The plastic links of a robot's track hinge on a pin, one per joint. Distances run inward from the outer face of the first knuckle, where the pin enters.

- Link that holds the pin: knuckles at 0 to 4.7, 9.5 to 16, 20.5 to 24.5 and 28.5 to 33.2. The first three bores are 1.3 to 1.38. The last is 1.08 and blind, ending at 32.4.
- Next link: fingers at 16.2 to 20.3 and 24.7 to 28.3, which turn freely on the pin.
- Between 4.7 and 9.5 the pin is bare, and a sprocket tooth pushes on it with up to 12 N.
- Outside the first knuckle, a radius of 1.1 round the axis is free.
- It must not creep out in use, yet a teacher must be able to pull it from the outer side with pliers.
- Indoors, with grit and damp hands.
- 368,000 a year.

The bare stretch settles the diameter. A tooth's 12 N in the middle of a 4.8 mm span bends the pin with 14.4 N mm. At 1.1 mm that is 110 MPa. At 0.8 mm it would be about 290, above the yield of soft 304.

The pin is cut from stainless 304 wire and headed in one blow, which suits the quantity and resists damp. It is blackened afterwards.

The shank is 32 mm long and stops 0.4 short of the blind bore's end, so the head seats first. The last 3 mm carry a diamond knurl. Pressed into the 1.08 mm bore, its crests key into the plastic and hold the pin, while the fingers turn on the smooth part. A chamfer at the tip leads it through the bores.

The head is 1.8 mm across and 0.6 high. It stays within the free radius. Its edge is low, so the pull with pliers has to be tested.

The part in FreeCAD (millimetres):

```python
"""Track pin. The head stands on z = 0."""

import FreeCAD as App
import Part
from FreeCAD import Vector

PIN_D = 1.1
PIN_L = 32
PIN_HEAD_D = 1.8
PIN_HEAD_H = 0.6

# The last 3 mm of the shank has a diamond knurl, and is drawn plain
shank = Part.makeCylinder(PIN_D / 2, PIN_L, Vector(0, 0, -PIN_L))
head = Part.makeCylinder(PIN_HEAD_D / 2, PIN_HEAD_H)
pin = shank.fuse(head).removeSplitter()

top = [e for e in pin.Edges if abs(e.CenterOfMass.z - PIN_HEAD_H) < 1e-4]
pin = pin.makeFillet(PIN_HEAD_H * 2 / 3, top)
tip = [e for e in pin.Edges if abs(e.CenterOfMass.z + PIN_L) < 1e-4]
pin = pin.makeChamfer(PIN_D / 6, tip)

result = pin
Part.show(result)
```
